Needed: 72 a year, six to a machine. Two stands carry each hardened rail, on which small rollers slide, and keep successive rails in line.

Datum: centre of the stand's foot on the carrying profile; x uphill along the track, y across, z square to the profile; mm.

- Profile: 60 wide, with slots along x at y = ±15, mouth 6.2, for M6 nuts.
- Rail: 16 wide, 20 high, underside at z = 59, with an M5 thread from below at x = y = 0.
- A clear strip lies at z = 87, with M4 screws at x = 8, y = ±15; on the two stands of the uppermost rail, only at y = -15.
- On three of the six, a light fork lies against the face at x = -15, with M4 screws at y = ±7, z = 30.
- Rails must line up without measuring, and come off from above.
- Loads are only a hand's push; the rollers weigh 12 g.

Alignment is the real task, so the stand locates itself. A tenon 6.1 mm wide and 2 mm high drops into one slot only; a second would fight the spacing of the slots. It ends short of the screw hole.

The stand is a 30 x 50 x 87 mm block of 6061, milled, tumbled and anodised. A 16.1 mm groove, 28 mm deep, takes the rail and puts its underside at 59 mm. One M5 screw from below pulls the rail down, its head sunk 6 mm so that the foot sits flat.

Two M6 screws reach the slot nuts from above. Their heads sit 25 mm deep, leaving 62 mm of grip and the top free for the strip.

All six have the fork's threads, whether used or not, so there is one part to make and stock.

The part in build123d (millimetres):

```python
"""Rail stand. Holds a rail in its groove, the cover on its top and a light barrier on its downhill face, x = -15."""

from build123d import *

slot_mouth = 6.2
spine_top = -80
tenon_w, tenon_h, tenon_v = slot_mouth - 0.1, 2, 15  # the carrying profile's slot at y = 15 lines up the stand
rail_w = 16
rail_bottom = -21
cover_w = 7
stand_size, stand_groove, stand_grip = (30, 50, cover_w - spine_top), cover_w - rail_bottom, 62
stand_bolts, cover_screws, stand_tenon = [(-6, -15), (-6, 15)], [(8, -15), (8, 15)], (2, 15)
fork_holes = 7
fork_beam = 53
fork_w = 3
X = Vector(1, 0, 0)
Z = Vector(0, 0, 1)
LOW = (Align.CENTER, Align.CENTER, Align.MIN)
HIGH = (Align.CENTER, Align.CENTER, Align.MAX)
CUT = Mode.SUBTRACT
pitches = {3: 0.5, 4: 0.7, 5: 0.8, 6: 1, 8: 1.25, 12: 1.75}
clearance = {3: 3.4, 4: 4.5, 5: 5.5, 6: 6.6}


def facing(origin, out, across=None):
    """A place whose Z points out of a face."""
    return Plane(origin=origin, x_dir=across, z_dir=out).location


def rod(at, d, length):
    return at * Solid.make_cylinder(d / 2, length)


def bores(places, d, depth):
    """Holes that go in against each place's Z."""
    return [rod(at * Pos(0, 0, -depth), d, depth) for at in places]


def tapped(places, d, depth):
    """Blind threads, with three pitches of tap drill beyond them."""
    return bores(places, d, depth) + bores(places, d - pitches[d], depth + 3 * pitches[d])


def on_top(points, z):
    return [Pos(x, y, z) for x, y in points]


def underneath(points, z):
    return [facing((x, y, z), -Z) for x, y in points]


def tenon(u0, u1):
    """Stands down from z = 0 into the carrying profile's slot."""
    return Pos(u0, tenon_v - tenon_w / 2, -tenon_h) * Solid.make_box(u1 - u0, tenon_w, tenon_h)


l, w, h = stand_size
with BuildPart() as stand:
    Box(l, w, h, align=LOW)
    add(tenon(*stand_tenon))
    with Locations((0, 0, h)):
        Box(l, rail_w + 0.1, stand_groove, align=HIGH, mode=CUT)
    add(bores(on_top(stand_bolts, h), clearance[6], h) + bores(on_top(stand_bolts, h), 11, h - stand_grip), mode=CUT)
    add(bores(underneath([(0, 0)], 0), clearance[5], h) + bores(underneath([(0, 0)], 0), 10, 6), mode=CUT)
    add(tapped(on_top(cover_screws, h), 4, 10), mode=CUT)
    add(tapped([facing((-l / 2, s * fork_holes, fork_w - fork_beam - spine_top), -X) for s in (-1, 1)], 4, 12), mode=CUT)

result = stand.part
```
